A terminal's wire clamp needs a moving piece that pulls the wire up against a fixed copper bar. Datum: the clamp screw's axis and the bar's underside, z 0.
- Bar: 4.2 wide, 2 thick, passing right through; lower edges bevelled 1.1 × 0.7, upper edges 0.5 × 0.4.
- Screw: M3.5 × 0.6, its tip standing on the bar, thread up to z 9.7, head from z 10.6. It turns in place and moves this piece.
- Wires: 0.5 to 10 mm², entering below the bar from the outer end; a gauge of 4.3 × 4.0 must pass.
- When the clamp is closed, a wire must not slip in beneath it.
- Load: 2,290 N at 1.6 Nm.
- Room: 7.1 across; 4.2 outward and 4.5 inward of the axis; down to z −10.8 at the outer end, sloping up to −6.3 at the inner.
- −40 to 100 °C; 1,000,000 pieces a year.

I fold a closed cage from steel strip, so that screw, bar and wire are squeezed inside one metal loop. The room and the gauge fix the strip: 6.9 mm outside with 1.2 mm walls leaves 4.5 mm inside, and 1.4 mm walls would leave 4.1.

The floor works hardest. Over its 5.4 mm length, 2,290 N × 4.5 / 8 gives about 990 MPa in bending, far above soft S355, so the piece is case hardened after folding and tapping, then zinc plated.

One layer of roof would hold only two turns of thread. The strip's ends overlap there, and both layers are tapped together; a window in the wall holds the lower layer's tongue in line. The cage is tall enough to open 4.8 mm below the bar.

At the outer end a tail hangs from the floor. It rises with the cage and blocks the space below it. A blade that only sloped away from the 2.1 mm neck would leave a notch at least 1.1 mm high on each side, and a 0.5 mm² wire, 0.8 mm thick, would slip through and not be clamped. So the blade has square shoulders that reach the level of the floor's underside. They are 5 mm across and cover the wire entry, which is 4.5 mm wide; above them, under the cage's round corners, at most 0.5 mm stays open. The neck bends and the shoulders stay flat, so a slit parts them on each side. It is sheared without a slug, since a punch narrower than that wire would soon break in 1.2 mm steel.

The model, in CadQuery:

```python
"""Yoke. A cage folded from strip. Its two roof layers share the thread, and a window keeps the lower one's tongue in line.

Here z 0 is the underside of the cage's floor, which lies 1.2 below the bar's underside when closed and 6.0 below it when open.
The outer end faces -X."""

from math import radians, tan
import cadquery as cq

YOKE_L = 7.7
YOKE_H = 10.6
YOKE_T = 1.2
YOKE_W = 6.9
FLOOR_R, LAYER_GAP = 1.2, 0.15
BEND_R = 0.8 * YOKE_T
LOWER_ROOF, WALL_FOOT = YOKE_H - YOKE_T - LAYER_GAP, FLOOR_R + YOKE_T
NECK_OUT, NECK_IN, WALL_R = 1.95, 3.45, 0.35
TAIL_DROP, TAIL_NECK, TAIL_BLADE, TAIL_W = 3.6, 1.1, 1.4, 6
SHOULDER_W, SLIT_W = 5, 0.1  # the blade's shoulders keep wires out from under the floor; sheared slits part them from the neck
SIGHT_D, SIGHT_Z, LOCK_W = 3, 5, 3.4
WINDOW_ANGLE = 60  # how far round its bend a window runs
WINDOWS = ((1, 3.7, LOWER_ROOF - YOKE_T - 0.1, YOKE_H), (-1, 3, 7.35, LOWER_ROOF))  # wall, width, sill, roof
CLAMP_D = 3.5


t, w, half, outer, low = YOKE_T, YOKE_W / 2, YOKE_L / 2, BEND_R + YOKE_T, LOWER_ROOF
yoke = (
    cq.Workplane("YZ")
    .moveTo(-w, YOKE_H)
    .lineTo(w - outer, YOKE_H)
    .tangentArcPoint((outer, -outer))
    .lineTo(w, WALL_FOOT)
    .tangentArcPoint((-WALL_FOOT, -WALL_FOOT))
    .lineTo(WALL_FOOT - w, 0)
    .tangentArcPoint((-WALL_FOOT, WALL_FOOT))
    .lineTo(-w, low - outer)
    .tangentArcPoint((outer, outer))
    .lineTo(w - outer, low)
    .lineTo(w - outer, low - t)
    .lineTo(t - w + BEND_R, low - t)
    .tangentArcPoint((-BEND_R, -BEND_R))
    .lineTo(t - w, t + FLOOR_R)
    .tangentArcPoint((FLOOR_R, -FLOOR_R))
    .lineTo(w - t - FLOOR_R, t)
    .tangentArcPoint((FLOOR_R, FLOOR_R))
    .lineTo(w - t, YOKE_H - t - BEND_R)
    .tangentArcPoint((-BEND_R, BEND_R))
    .lineTo(-w, YOKE_H - t)
    .close()
    .extrude(half, both=True)
)

# The floor is shorter than the walls
for x0, x1 in ((-NECK_OUT, -half), (NECK_IN, half)):
    yoke = yoke.cut(
        cq.Workplane("XZ")
        .center((x0 + x1) / 2, WALL_FOOT / 2)
        .rect(abs(x1 - x0), WALL_FOOT)
        .extrude(w, both=True)
    )
yoke = (
    yoke.edges("|Y")
    .edges(cq.selectors.BoxSelector((-YOKE_L, -YOKE_W, WALL_FOOT - 0.1), (YOKE_L, YOKE_W, WALL_FOOT + 0.1)))
    .edges("<X or >X")
    .fillet(WALL_R)
)

# Windows through both roof bends, the sight hole, and the tongue
for side, width, sill, top in WINDOWS:
    edge = [(w - outer + rise / tan(radians(WINDOW_ANGLE)), top - outer + rise) for rise in (outer + LAYER_GAP / 2, BEND_R / 2)]
    window = [(edge[1][0], sill), (w + 1, sill), (w + 1, edge[0][1]), *edge]
    yoke = yoke.cut(
        cq.Workplane("YZ")
        .polyline([(side * y, z) for y, z in window])
        .close()
        .extrude(width / 2, both=True)
    )
yoke = yoke.cut(cq.Workplane("XZ").center(0, SIGHT_Z).circle(SIGHT_D / 2).extrude(w))
yoke = yoke.union(
    cq.Workplane("XY").box(LOCK_W, outer, t).translate((0, w - outer / 2, low - t / 2))
)

# The tail, whose blade rises before the wire entry as the clamp closes
root = w - WALL_FOOT
tail = (
    cq.Workplane("XZ")
    .moveTo(t - NECK_OUT, t)
    .lineTo(-NECK_OUT, t)
    .tangentArcPoint((-outer, -outer))
    .lineTo(-NECK_OUT - outer, -TAIL_NECK)
    .lineTo(-NECK_OUT - BEND_R, -TAIL_NECK)
    .lineTo(-NECK_OUT - BEND_R, -BEND_R)
    .tangentArcPoint((BEND_R, BEND_R))
    .lineTo(t - NECK_OUT, 0)
    .close()
    .extrude(root, both=True)
)
blade = [(root, -TAIL_NECK), (root + SLIT_W, -TAIL_NECK), (root + SLIT_W, 0), (SHOULDER_W / 2, 0),
         (SHOULDER_W / 2, TAIL_BLADE - TAIL_DROP), (TAIL_W / 2, TAIL_BLADE - TAIL_DROP), (TAIL_W / 2, -TAIL_DROP)]
tail_blade = (
    cq.Workplane("YZ")
    .workplane(offset=-NECK_OUT - outer)
    .polyline(blade + [(-y, z) for y, z in reversed(blade)])
    .close()
    .extrude(t)
)
yoke = yoke.union(tail).union(tail_blade)
yoke = yoke.cut(cq.Workplane("XY", origin=(0, 0, YOKE_H)).circle(CLAMP_D / 2).extrude(-3 * t))

result = yoke
```
